- Fixed stem that carries the fault current of an SF6 breaker to its arcing tip while the contacts part: 31.5 kA, 79 kA peak, for some milliseconds, with hot gas around it.
- Datum: the seat in a silvered aluminium carrier. Behind the seat is an M26 × 1.5 thread, 23 mm deep and open at the back. In front is a pilot bore, 29.96 mm across and 4 mm deep.
- The tungsten-copper tip is 14 mm across, and its foot lies 35 mm in front of the seat. It must stay on the carrier's axis.
- With the breaker closed, a moving nozzle surrounds the stem. Its mouth, 26 mm wide, comes to 10 mm from the seat, and its 15 mm throat lies between 30 and 35 mm. Gas blows out of the mouth past the stem.
- 10,000 operations without service.
- Yearly need: 3,000, one per pole.

The stem has to stay straight and hard next to an arc. Chromium copper conducts nearly as well as pure copper and doesn't soften as early, so the pin is turned from a bar of it.

It is 14 mm across, like the tip, and so keeps 0.5 mm all round in the nozzle's throat. Its 154 mm² are ample for a short load: 31.5 kA warms them by (205 A/mm²)² × 2.1 × 10⁻⁵ × 0.01 s / 0.00345 = 2.6 K every 10 ms.

At the root the pin widens to a 29.92 mm pilot. With 0.04 mm of play in the carrier, that sets the tip on the axis. The shoulder under it passes the current through about 170 mm², more than the stem itself has. A rounded flare joins pilot and stem, turns the gas outward and is down to 15.5 mm where the nozzle's mouth begins.

The round stem gives a spanner no grip. Two 4 mm holes in the threaded end, reached through the carrier's open back, take a pin spanner.

The model, in build123d:

```python
"""Arcing pin."""

from build123d import *

SPIGOT = 14
RELIEF = 3


def spigot(thread, length=SPIGOT):
    """Threaded end with lead-in and relief, under a shoulder at z = 0."""
    return [(thread - 2, -length), (thread, 1 - length), (thread, -RELIEF), (thread - 2.2, -RELIEF), (thread - 2.2, 0)]


STEM_D = 30
STEM_PLAY = 0.08
STEM_THREAD = 26
STEM_HOLES = (7, 2, 4)
KEY_DEPTH = 4
ARC_D = 14
ARC_STEM_L = 35
ARC_STEM_OUT = spigot(STEM_THREAD) + [(STEM_D - STEM_PLAY, 0), (STEM_D - STEM_PLAY, 4.5, 1), (ARC_D, 10, 5), (ARC_D, ARC_STEM_L)]


def outline(rows):
    """A face through the rows' corners, rounded where a row gives a radius."""
    with BuildSketch() as face:
        with BuildLine():
            Polyline(*[row[:2] for row in rows], close=True)
        make_face()
        for u, v, radius in (row for row in rows if len(row) == 3):
            fillet(face.vertices().sort_by_distance((u, v, 0))[0], radius)
    return face.sketch


def section(outside, inside=()):
    """Half section of a turned piece; solid if it has no inside."""
    inside = inside or [(0, outside[0][1]), (0, outside[-1][1])]
    return Plane.XZ * outline([(d / 2, *rest) for d, *rest in [*outside, *inside[::-1]]])


def drilled(d, depth):
    """The room of a blind hole under z = 0, with the drill's point."""
    with BuildPart() as hole:
        revolve(Plane.XZ * outline([(0, 0), (0, -depth - 0.3 * d), (d / 2, -depth), (d / 2, 0)]), Axis.Z)
    return hole.part


with BuildPart() as pin:
    revolve(section(ARC_STEM_OUT), Axis.Z)
    hole = Pos(0, 0, -SPIGOT) * Rot(180, 0, 0) * drilled(STEM_HOLES[2], KEY_DEPTH)
    with PolarLocations(*STEM_HOLES[:2]):
        add(hole, mode=Mode.SUBTRACT)  # for a pin spanner

result = pin.part
```
